Each sliding half of our table top hangs on two rails, and each rail joins the half to a ball-bearing runner. That makes four per table, 1,200 a year, all alike.

Datum: the half's straight edge and its underside. The half is solid wood, 22 mm thick, and moves 1.1 percent a year along your rail's direction. The runner lies against the rail's side face, with M5 threads 7.5 mm deep at 70, 135, 200 and 265 mm from the straight edge, 23 mm below the underside. Along the runner's face the rim of the top is 450 mm from the straight edge, and 20 mm further out about 425 mm.

Someone leaning on the rim puts 300 N and 100 Nm into one rail, outer end down. That outer end can be seen, and knees come near it. The table is dark-brown wood.

A wooden rail can be screwed upwards into the top and bolted sideways to the runner, so I use walnut, 22 × 38 mm, with the grain along it. It runs from 25 to 374 mm and supports the top well past the last bolt.

The bolts fix the section. Under 100 Nm and 300 N the outermost takes about 540 N, which over 5 × 22 mm of wood is 4.9 MPa; walnut crushes across the grain at about 7 MPa. M5 × 30 bolts on 2 mm washers reach 6 mm into the threads.

Three screws hold the top. The one at 45 mm has a round hole, which keeps the straight edge in place. Those at 167 and 289 mm have slots with 6 mm of play, because the wood between the first and last moves 2.7 mm. Their heads sit in recesses that leave a 20 mm web.

The outer end is cut back at 40° and its lower corner rounded to 20 mm, for knees and for looks. Routing takes three set-ups: side, underside and top.

The part in CadQuery (millimetres):

```python
"""Top rail."""

from math import radians, tan
import cadquery as cq

HEIGHT = 762
TOP_T = 22
UNDER = HEIGHT - TOP_T
CLEAR_5 = 5.5
PAD_T = 3
WASHER_D = 10
RAIL_T = 22
FRAME_TOP = UNDER - PAD_T
TRACK_H = 40
TRACK_Z = FRAME_TOP - TRACK_H / 2
RUNNER_BOLT_X = [70 + 65 * k for k in range(4)]
TOP_RAIL_H, TOP_RAIL_END, BEVEL, BEVEL_R = 38, 374, 40, 20
TOP_RAIL_START = 25
TOP_SCREW_X, TOP_RAIL_WEB = (45, 167, 289), 20
SLOT_PLAY, HEAD_ROOM = 6, 1  # slots let the wood move across its grain; room round a washer

RUNNER_HOLES = [(x, TRACK_Z - UNDER) for x in RUNNER_BOLT_X]

corner = TOP_RAIL_END - TOP_RAIL_H / tan(radians(BEVEL))
rail = (
    cq.Workplane("XZ")
    .polyline([(TOP_RAIL_START, 0), (TOP_RAIL_START, -TOP_RAIL_H), (corner, -TOP_RAIL_H), (TOP_RAIL_END, 0)])
    .close()
    .extrude(RAIL_T / 2, both=True)
    .faces("<Z")
    .edges(">X")
    .fillet(BEVEL_R)
)

for width, level in ((CLEAR_5, 0), (WASHER_D + HEAD_ROOM, -TOP_RAIL_WEB)):
    screw_holes = (
        cq.Workplane("XY", origin=(0, 0, level))
        .pushPoints([(TOP_SCREW_X[0], 0)])
        .circle(width / 2)
        .pushPoints([(x, 0) for x in TOP_SCREW_X[1:]])
        .slot2D(SLOT_PLAY + width, width)
        .extrude(-TOP_RAIL_H)
    )
    rail = rail.cut(screw_holes)

runner_holes = cq.Workplane("XZ").pushPoints(RUNNER_HOLES).circle(CLEAR_5 / 2).extrude(RAIL_T / 2, both=True)
rail = rail.cut(runner_holes)

result = rail
```
